Candy sticks, 3 mm or 1/8 inch thick, are pushed by hand into a steel tube that then twirls them, and are pulled out again with the candy on. The tube is 5 mm outside and its bore is 3.3 mm, so it guides the stick but does not hold it. Design the end piece that does. It sits on the tube's open end, whose last few millimetres are free outside. Stick and floss weigh 40 g and may hang head down; the floss can also sit 20 mm off centre and try to turn the stick. A child should still be able to pull it free. The piece touches sticks used for food and meets warm sugar. Plan for 1,000 a year.

Both stick sizes have to be held by one bore, so the material must stretch: silicone, which also bears warm sugar and suits food. It is pressed in a simple mould from a weighed charge.

The gripping land is 3 mm long with a 2.3 mm bore. A 3 mm stick stretches it by 30 % and a 1/8 inch one by 38 %. I estimate a hold of about 8 N, against a weight of 0.39 N, and 0.012 N m against the 0.008 N m of floss 20 mm off centre. That margin is thin and needs a test with real sticks.

In front of the land the mouth flares to 4.1 mm, so the stick finds its way in. Behind it a sleeve laps the tube by 3 mm, where it is glued with silicone adhesive.

The outside is only 6.8 mm across, which keeps it slim where the floss begins.

CAD program (OpenSCAD, mm):

```openscad
// Grip nose. The steel tube's open end lies on z = 0; the land behind the flared lip squeezes the stick.

$fn = 96;

SOCKET_D = 5;

// the land holds a 3 mm stick with about 8 N and 0.012 N m
NOSE_D = 6.8;
NOSE_LAP = 3;
NOSE_LAND = 3;
NOSE_FLARE = 1.2;
NOSE_BORE = 2.3;

r = NOSE_D / 2;
seat = SOCKET_D / 2 + 0.025;
bore = NOSE_BORE / 2;
tip = NOSE_LAND + NOSE_FLARE;

taper = 0.1;  // the outside narrows by this much towards the tip
radius = 0.6; // rounding of the tip's outer edge

// The rounding runs from the tapered outside to the flat tip.
lean = atan(taper / (tip + NOSE_LAP));
round_r = r - taper - radius * (1 - sin(lean)) / cos(lean);
round_z = tip - radius;
steps = 24;
rounding = [
    for (i = [0 : steps])
        let (a = lean + (90 - lean) * i / steps)
            [round_r + radius * cos(a), round_z + radius * sin(a)]
];

rotate_extrude()
    polygon(concat(
        [[seat, -NOSE_LAP], [r, -NOSE_LAP]],
        rounding,
        [[bore + 0.9, tip], [bore, NOSE_LAND], [bore, 0], [seat, 0]]
    ));
```
